- Carries a robot's wrist between two cheeks and houses the wrist's motor and the cables.
- Datum: centre of the wrist axis; x forward, y to the cable side (mm).
- Neck at x −136: 50 mm spigot, 3 long; M5 screws at y ±32, z ±27. Cables arrive through its 45 mm bore.
- Wrist: 59 wide, sweeps 50 mm behind the axis.
- Drive side: reducer ring 40 mm across seated at y −38, six M2.5 on a 35 mm circle; a 40 mm bearing sleeve seats at y −34 from inside.
- Cable side: journal of 19.5 mm, flange at y 40, four M2.5 on a 25 mm circle.
- Motor: axis x −72, 25 mm square, 68 long, flange at y −37; slides ±1.5.
- Outlet block on top at z 31.5.
- 11 N m at the wrist, 29 N m in roll.
- 400 pieces a year.

A box at the rear resists the roll torque, and a fork at the front holds the wrist. Cast in A356 in sand, both come in one piece, round one core in the box and another between the cheeks. Four sides are then machined. At this volume a permanent die is hard to justify.

The box has 5.5 mm walls and is 80 mm wide. The cheeks are 8 mm thick and stand 64 mm apart, which leaves 2.5 mm on each side of the wrist. On the drive side the reducer sinks 2 mm from outside and the sleeve 2 mm from inside, with a 4 mm web between them for the screws to clamp.

A window of 54 by 40 mm in the cable side lets the motor in. Its flange meets a milled 3 mm wall opposite, with slots for the belt's tension.

The throat lies 51 mm behind the wrist axis, just outside the wrist's sweep. A second opening in the top leads air and signals to the outlet block.

The model, in CadQuery:

```python
"""Forearm. The origin lies on the elbow axis (J3), so the wrist axis, the brief's datum, is at x = 255; y and z are the brief's."""

import math
import cadquery as cq

FOREARM = 255  # J3 to the wrist centre
DRAFT = math.tan(math.radians(1.2))
STOCK = 2  # machining stock on castings
LEAD_IN = 0.5
SLIP = 0.03  # a pilot is this much under its bore
PITCH = {2: 0.4, 2.5: 0.45, 3: 0.5, 4: 0.7, 5: 0.8, 6: 1, 8: 1.25}
CLEAR = {2: 2.4, 2.5: 2.9, 3: 3.4, 4: 4.5, 5: 5.5, 6: 6.6, 8: 9}
SLIDE = 1.5  # each motor slides this far either way to tension its belt
NECK_BORE = 45
NECK_SPIGOT = 50
COIL_R = 15.5
COIL_END = 141
WRIST_LOOP = 150, 244, 15  # the loop of the J6 lines under the far wrist cover: from, to, half height
FORE_X, FORE_Y, FORE_Z, FORE_BOLTS, FORE_WALL = 119, 40, 32, (32, 27), 5.5
THROAT_X, THROAT_Y, FORK_STEP, FORK_Y, FORK_R = 204, 24, 223, 32, 8.5
J5_MOTOR_Y, FORE_WINDOW = 37, (146, 200, 20)
OUTLET_Y = 29.5
OUTLET_Z = 31.5
OUTLET_WAY = (130, 152, 22)
SLEEVE_Y = 34


def ring(count, pcd, start=0):
    return [polar(pcd / 2, start + 360 * k / count) for k in range(count)]


def corners(x, y):
    return [(x, y), (-x, y), (-x, -y), (x, -y)]


def polar(r, degrees, x=0, y=0):
    return x + r * math.cos(math.radians(degrees)), y + r * math.sin(math.radians(degrees))


GEAR = {5: dict(od=40, way=29.5, m=2.5, holes=ring(6, 35, 30), face=38)}
JOURNAL = {5: dict(shoulder=19.5, m=2.5, pcd=25)}
TRACK = {5: dict(r=18, pin=180, zero=(18, 3, 0))}
MOTOR = {5: dict(pilot=20, pcd=28, m=2.5)}
BELT = {5: (20, 20, 68, 6)}
BELT_PITCH = 3


def pitch_radius(teeth):
    return teeth * BELT_PITCH / (2 * math.pi)


def centres(axis):
    """Distance between the pulleys that the belt's length gives."""
    r1, r2, span = pitch_radius(BELT[axis][0]), pitch_radius(BELT[axis][1]), 100
    for _ in range(8):
        a = math.asin((r1 - r2) / span)
        span = (BELT[axis][2] * BELT_PITCH - r1 * (math.pi + 2 * a) - r2 * (math.pi - 2 * a)) / (2 * math.cos(a))
    return span


J5_MOTOR_X = FOREARM - centres(5)


def near(y, x=0, z=0):
    return cq.Location((x, -y, z), (90, 0, 0))


def far(y, x=0, z=0):
    return cq.Location((x, y, z), (-90, 0, 0))


def ahead(x, y=0, z=0):
    return cq.Location((x, y, z), (0, 90, 0))


def behind(x, y=0, z=0):
    return cq.Location((x, y, z), (0, -90, 0))


def up(z, x=0, y=0):
    return cq.Location((x, y, z))


def on(place, points):
    return [place * cq.Location((x, y, 0)) for x, y in points]


def both(points):
    return [(a, side * b) for a, b in points for side in (1, -1)]


def mirrored(half):
    """A whole outline from its lower half, given from left to right."""
    return half + [(x, -y, r) for x, y, r in half[::-1] if y]


def oblong(x0, x1, y0, y1, r):
    return [(x0 + r, y0 + r, r), (x1 - r, y0 + r, r), (x1 - r, y1 - r, r), (x0 + r, y1 - r, r)]


def centred(length, width, r):
    return oblong(-length / 2, length / 2, -width / 2, width / 2, r)


FORE_FLANK = [(192, 26.5, 60), (235, -75.5, -50), (FOREARM + 1.5, 0, 25)]
WRIST_COVER_SCREWS = [(125, 0), (176, -29), (244.8, -22.3), (278.9, 0), (244.8, 22.3), (176, 29)]
FORE_HOLES = [behind(FORE_X, y, z) for y, z in corners(*FORE_BOLTS)]
OUTLET_SCREWS = on(up(OUTLET_Z), both([(x, OUTLET_Y - 3.5) for x in (129.5, 142)]))
CLIP_T = 1.5
CLIP_TAB = 7
CLIPS = {
    "forearm": far(-COIL_R - 5 - CLIP_T, COIL_END + 10 / 2 + CLIP_TAB, -4.5),
    "forearm pair": far(FORE_Y, 209, -WRIST_LOOP[2] + 6 / 2 + CLIP_TAB),
}  # their screws
COUPLERS = {"Power": far(FORE_Y, 140, 13)}  # their screws
BONDS = {"forearm": far(FORE_Y, 209, 18)}


def outline(circles, inset=0, place=cq.Location((0, 0, 0))):
    """The wire round circles joined by tangents, taken anticlockwise and shrunk by inset."""
    rounds = [(x, y, r - inset) for x, y, r in circles]
    ways = [
        math.atan2(y2 - y1, x2 - x1) - math.acos((r1 - r2) / math.hypot(x2 - x1, y2 - y1))
        for (x1, y1, r1), (x2, y2, r2) in zip(rounds, rounds[1:] + rounds[:1])
    ]
    path = cq.Workplane(cq.Plane(place))
    for k, (x, y, r) in enumerate(rounds):
        sweep = (ways[k] - ways[k - 1]) % math.tau if r > 0 else -((ways[k - 1] - ways[k]) % math.tau)
        start, middle, end = [
            (x + r * math.cos(t), y + r * math.sin(t)) for t in (ways[k] - sweep, ways[k] - sweep / 2, ways[k])
        ]
        path = path.lineTo(*start) if k else path.moveTo(*start)
        path = path.threePointArc(middle, end)
    return path.close()


def slab(circles, y0, y1):
    """A side view, extruded across the arm."""
    return outline(circles, 0, near(-y1)).extrude(y1 - y0)


def drafted(circles, parting, *ends, inset=0):
    """A side view as the sand takes it: widest at the parting, drafted to each end."""
    levels = sorted([parting, *ends])
    wires = [outline(circles, inset + abs(y - parting) * DRAFT, near(-y)).val() for y in levels]
    return cq.Workplane(obj=cq.Solid.makeLoft(wires, True))


def rod(place, d, length):
    """A round boss that stands on a place."""
    return cq.Workplane(cq.Plane(place)).circle(d / 2).extrude(length)


def cutter(places, steps):
    """A round shape to take away at each place: (diameter, depth) from the mouth inward."""
    points = [(0, -steps[0][1]), *[(d / 2, -depth) for d, depth in steps]]
    if steps[-1][0]:
        points.append((0, -steps[-1][1]))
    tool = cq.Workplane("XZ").polyline(points).close().revolve(360, (0, 0), (0, 1)).val()
    return cq.Workplane().newObject([tool.moved(place) for place in places])


def drill(places, d, depth, point=False):
    return cutter(places, [(d, 0), (d, depth), *([(0, depth + 0.18 * d)] if point else [])])


def tap(places, m, depth, through=False):
    """A thread at its major diameter; a blind one has its core drilled two pitches deeper."""
    core, end = round(m - PITCH[m], 2), depth + 2 * PITCH[m]
    return cutter(places, [(m, 0), (m, depth), *([] if through else [(core, depth), (core, end), (0, end + 0.18 * core)])])


def bore(places, d, depth):
    """A seat with its lead-in."""
    return cutter(places, [(d + 2 * LEAD_IN, 0), (d, LEAD_IN), (d, depth)])


def slot(place, width, depth):
    """A slot in which a motor slides."""
    return outline([(-SLIDE, 0, width / 2), (SLIDE, 0, width / 2)], 0, place).extrude(-depth)


FORE_SIDE = mirrored([(FORE_X - STOCK + 3, 3 - FORE_Z, 3), *FORE_FLANK])


def fork_gap(stock, reach):
    """The room for the wrist between the cheeks, seen from above."""
    face, r = FORK_Y - stock, FORK_R - stock
    half = [(THROAT_X + FORK_R, FORK_R - THROAT_Y, r), (FORK_STEP - 3, -THROAT_Y - 3, -3 - stock), (FORK_STEP + FORK_R, r - face, r), (FOREARM + reach, r - face, r)]
    return outline(mirrored(half), 0, up(-50)).extrude(100)


def forearm_blank():
    return drafted(FORE_SIDE, 0, -FORE_Y - STOCK, FORE_Y + STOCK, inset=-1)


def forearm_room():
    x0, x1, half = FORE_WINDOW
    clip_x, clip_y, clip_z = CLIPS["forearm"].toTuple()[0]
    return (
        outline(centred(2 * (FORE_Z - FORE_WALL), 2 * (FORE_Y - FORE_WALL), 14), 0, ahead(FORE_X + 8))
        .extrude(x1 - FORE_X - 8)
        .cut(rod(near(-clip_y - STOCK, clip_x, clip_z), 11, 20))
        .union(rod(ahead(FORE_X - 8), NECK_BORE, 20))
        .union(slab(oblong(x0, x1, -half, half, 6), 0, FORE_Y + 8))
        .union(outline(oblong(*OUTLET_WAY[:2], -OUTLET_WAY[2], OUTLET_WAY[2], 3.2)).extrude(FORE_Z + 8))
        .union(fork_gap(STOCK, 30))
    )


gear, motor, size, track, wall = GEAR[5], MOTOR[5], JOURNAL[5], TRACK[5], FORE_Y - J5_MOTOR_Y
axis, seat, cheek = near(FORE_Y, FOREARM), near(FORE_Y, J5_MOTOR_X), FORE_Y - FORK_Y
journal = far(FORE_Y, FOREARM)

forearm = (
    forearm_blank()
    .cut(forearm_room())
    .intersect(cq.Workplane("XY").box(300 - FORE_X, 2 * FORE_Y, 100).translate(((FORE_X + 300) / 2, 0, 0)))
    .cut(fork_gap(0, 40))
    .cut(outline(oblong(100, 176, -OUTLET_Y - 0.5, OUTLET_Y + 0.5, 6.5), 0, up(OUTLET_Z)).extrude(10))
    .cut(slab(oblong(J5_MOTOR_X - 16.5, J5_MOTOR_X + 16.5, -15.5, 15.5, 8.2), -J5_MOTOR_Y, -20))
    .cut(bore([behind(FORE_X)], NECK_SPIGOT, 3.5))
)

# near cheek: J5 gear and motor
gear_bore = gear["od"] + SLIP
forearm = (
    forearm
    .cut(cutter([axis], [(gear["od"] + 0.6, 0), (gear_bore, 0.3), (gear_bore, FORE_Y - gear["face"]), (gear["way"], FORE_Y - gear["face"]), (gear["way"], cheek)]))
    .cut(drill([far(-FORK_Y, FOREARM)], gear_bore, SLEEVE_Y - FORK_Y))
    .cut(drill(on(axis, gear["holes"]), CLEAR[gear["m"]], cheek))
    .cut(slot(seat, motor["pilot"] + 0.2, wall))
)
for place in on(seat, ring(4, motor["pcd"], 45)):
    forearm = forearm.cut(slot(place, CLEAR[motor["m"]] + 0.1, wall))

# far cheek: J5 journal, stop pin and zeroing dowel
zero_r, zero_d, zero_way = track["zero"]
forearm = (
    forearm
    .cut(bore([journal], size["shoulder"], cheek))
    .cut(tap(on(journal, ring(4, size["pcd"], 45)), size["m"], cheek, through=True))
    .cut(tap(on(journal, [polar(track["r"], track["pin"])]), 5, cheek, through=True))
    .cut(drill(on(journal, [polar(zero_r, zero_way)]), zero_d, cheek))
)

# screws for the harness, the neck and the covers
forearm = (
    forearm
    .cut(tap([BONDS["forearm"], CLIPS["forearm pair"]], 4, 8))
    .cut(rod(CLIPS["forearm"], 12, STOCK))
    .cut(tap([CLIPS["forearm"]], 4, FORE_Y, through=True))
    .cut(tap([COUPLERS["Power"]], 3, 2 * FORE_WALL, through=True))
    .cut(tap(FORE_HOLES, 5, 10.5))
    .cut(tap(OUTLET_SCREWS, 2.5, 2 * FORE_WALL, through=True))
)
for face in (near, far):
    forearm = forearm.cut(tap([face(FORE_Y, x, z) for x, z in WRIST_COVER_SCREWS], 2.5, 5.5))
    forearm = forearm.cut(drill([face(FORE_Y, x, z) for x, z in ((123, 22.5), (128, 26.5))], 2.2, 3, point=True))  # for the zeroing jig

result = forearm
```
